The flat top of a drone's tail joins its two sloping panels like a small bridge. It needs a smooth cover above and below, 120 pieces a year in all.

From the middle, the bridge runs 148 mm to each side, where it butts against printed corner pieces. Their section is symmetric, 12.5% thick, with a chord of 115 mm and a trailing edge 1.6 mm high, and the cover must run flush with it. A spigot from each corner, 0.98 mm inside that outline, reaches 10 mm inward. An 8 mm carbon spar, 39 mm behind the leading edge, carries the load between the corners, and a foam core will be cut to fit round it. Upper and lower cover meet on the chord plane.

The air pushes with about 15 N, up or down. The tail is painted white and stands outdoors all day. Nothing has to pass through the cover.

Since the section is symmetric and nothing passes through, the upper and lower covers can be the same piece, one of them turned over. One tool then makes all of them.

Each is a vacuum-formed ASA shell, 0.8 mm thick. Spar and foam carry the 15 N, and ASA bears the sun. The half section is only about 7 mm deep and falls away to both edges, so it releases easily.

It keeps the full chord with leading and trailing edge, as no surface moves here. The trailing edge is 0.8 mm high in each half; a sharper one couldn't hold the wall. Length and rim are trimmed 0.09 mm short at every joint for glue. The two spigots then locate the cover in height and fore and aft, and its edges meet the corners flush.

The part in CadQuery (millimetres):

```python
"""Tail top skin, the upper one. x runs aft from the wing's leading edge, so the skin's own lies at x = 1173; y = 0 in the middle, z = 0 on the chord plane."""

import cadquery as cq

SEAM = 0.09
TAIL_FOIL, TAIL_SKIN = (0.125, 0.8), 0.8  # thickness, half the blunt trailing edge
TOP_EDGE = 1173
TOP_CHORD = 115
TOP_HALF = 148
SKIRT = 6  # how far a shell's room runs on past its rim


def foil_z(share):
    """Height of a four-digit aerofoil's upper face over its chord line."""
    thick, tail = TAIL_FOIL
    half = 5 * thick * (0.2969 * share ** 0.5 - 0.126 * share - 0.3516 * share ** 2 + 0.2843 * share ** 3 - 0.1036 * share ** 4)
    return TOP_CHORD * half + tail * share


def foil_points(inset=0.0):
    """(x, z) of the upper face from the leading edge to the trailing edge."""
    spot = lambda t: complex(TOP_EDGE + TOP_CHORD * t * t, foil_z(t * t))
    points = [(TOP_EDGE + inset, 0)]
    for k in range(1, 21):
        t = k / 20
        step = spot(t) - spot(t - 1e-5)
        p = spot(t) - step / abs(step) * 1j * inset
        points.append((TOP_EDGE + TOP_CHORD - inset if k == 20 else p.real, p.imag))
    return points


def half_foil(half_span, inset=0.0, skirt=0.0):
    """The upper half of the aerofoil, which a skirt carries on past the chord plane."""
    points = foil_points(inset)
    front, back = points[0][0], points[-1][0]
    profile = (
        cq.Workplane("XZ")
        .spline(points, parameters=list(range(len(points))))
        .lineTo(back + skirt * 0.06, -skirt)
    )
    if skirt:
        profile = profile.lineTo(front - skirt * 0.06, -skirt)
    return profile.close().extrude(half_span, both=True)


def make_top_skin():
    """A vacuum-formed shell, trimmed to the block keep."""
    keep = (
        cq.Workplane("XY", origin=(TOP_EDGE + TOP_CHORD / 2, 0, SEAM))
        .box(2 * TOP_CHORD, 2 * (TOP_HALF - SEAM), 50 - SEAM, centered=(True, True, False))
    )
    room = half_foil(TOP_HALF + 2, TAIL_SKIN, SKIRT)
    return half_foil(TOP_HALF).intersect(keep).cut(room)


result = make_top_skin()
```
